A hydraulic valve is set by an M8 screw that pushes a plunger against a spring. I need the piece that carries this screw in the end of the valve's head and keeps it captive.

Measure from the head's end face. Inward, the hole is 16.5 mm wide for 2 mm, then M16x1 to 11.6 mm. A 14 x 1.5 mm O-ring in the wide part keeps water out. The screw goes in from the inside and has a collar 9.5 mm across and 4 mm thick, then a neck 2.7 mm long without thread. Its thread is packed with MoS2 grease. At the lowest setting the collar must stop with its inner face 10 mm deep.

Outside, a 6.8 mm thick M8 lock nut bears on your part at 10 Nm. At the highest setting the knob is 14 mm from the head, and the nut needs a turn of slack. The spring pushes with up to 424 N. Yearly need: 3,000.

The lock nut loads the M8 thread most: with the thread greased, 10 Nm pulls the screw with about 10/(0.14 x 0.008) = 8.9 kN. At the lowest setting, the neck beside the screw's collar leaves 9.3 of the 12 mm of internal thread engaged: 8,900/(π x 8 x 9.3) = 38 MPa. Free-cutting steel carries this easily and suits a part that is mostly threads and bores. It is turned from 22 mm hexagon bar, so the spanner flats need no milling, and then blackened.

The 6 mm hexagon leaves 14 - 6 - 6.8 = 1.2 mm between nut and knob, about one turn. The gland is tightened to 30 Nm, three times the nut's torque, so slackening the nut does not unscrew it.

In the 10 mm shank, a counterbore 10 mm wide and 4 mm deep takes the whole collar, and its floor is the outward stop. Under the hexagon, a groove of 14 mm root diameter squeezes the O-ring by 17%. Seven turns of M16 thread remain beyond it.

The model, in FreeCAD:

```python
"""Gland. Z = 0 is the hexagon's outer face and Z runs inward; the head's end face lies at z = 6."""

import FreeCAD as App
import Part
from FreeCAD import Vector
import math

GLAND_RING = (14, 1.5)
RING_GROOVE_W = 2
EDGE = 0.5
THREAD_START = 0.7
GLAND_M = 16
GLAND_L = 10
GLAND_AF, GLAND_HEX_T, GLAND_CORNERS_D, GLAND_BEVEL = 22, 6, 26, 1.3
ADJUST_M = 8
COLLAR_T = 4
COLLAR_ROOM_D = 10
ABOVE = Vector(0, 0, 1)
BELOW = Vector(0, 0, -1)


def stub(d, root, tip, edge=EDGE):
    """The outline of a round that stands on a shoulder and is chamfered at its tip."""
    return [(d, root), (d, tip - math.copysign(edge, tip - root)), (d - 2 * edge, tip)]


def solid(outline):
    return [(0, outline[0][1]), *outline, (0, outline[-1][1])]


def spin(outline):
    """Revolves an outline of (diameter, z) about the Z axis."""
    points = [Vector(d / 2, 0, z) for d, z in outline]
    section = Part.Face(Part.makePolygon(points + points[:1]))
    return section.revolve(Vector(0, 0, 0), Vector(0, 0, 1), 360)


def bored(at, along, d, depth):
    return Part.makeCylinder(d / 2, depth, at, along)


def groove(root_d, outer_d, z, width=RING_GROOVE_W):
    return spin([(root_d, z), (outer_d, z), (outer_d, z + width), (root_d, z + width)])


def gland_outline():
    return [(GLAND_AF - EDGE, 0), (GLAND_CORNERS_D, GLAND_BEVEL), (GLAND_CORNERS_D, GLAND_HEX_T)] + stub(GLAND_M, GLAND_HEX_T, GLAND_HEX_T + GLAND_L, THREAD_START)


corner_r = GLAND_AF / 2 / math.cos(math.radians(30))
corners = [Vector(corner_r * math.cos(math.radians(60 * i)), corner_r * math.sin(math.radians(60 * i)), 0) for i in range(6)]
hexagon = Part.Face(Part.makePolygon(corners + corners[:1]))

gland = spin(solid(gland_outline()))
gland = gland.common(hexagon.extrude(Vector(0, 0, GLAND_HEX_T + GLAND_L)))
gland = gland.cut(groove(GLAND_RING[0], GLAND_M, GLAND_HEX_T))
gland = gland.cut(bored(Vector(0, 0, 0), ABOVE, ADJUST_M, GLAND_HEX_T + GLAND_L))
gland = gland.cut(bored(Vector(0, 0, GLAND_HEX_T + GLAND_L), BELOW, COLLAR_ROOM_D, COLLAR_T))

result = gland.removeSplitter()
Part.show(result)
```
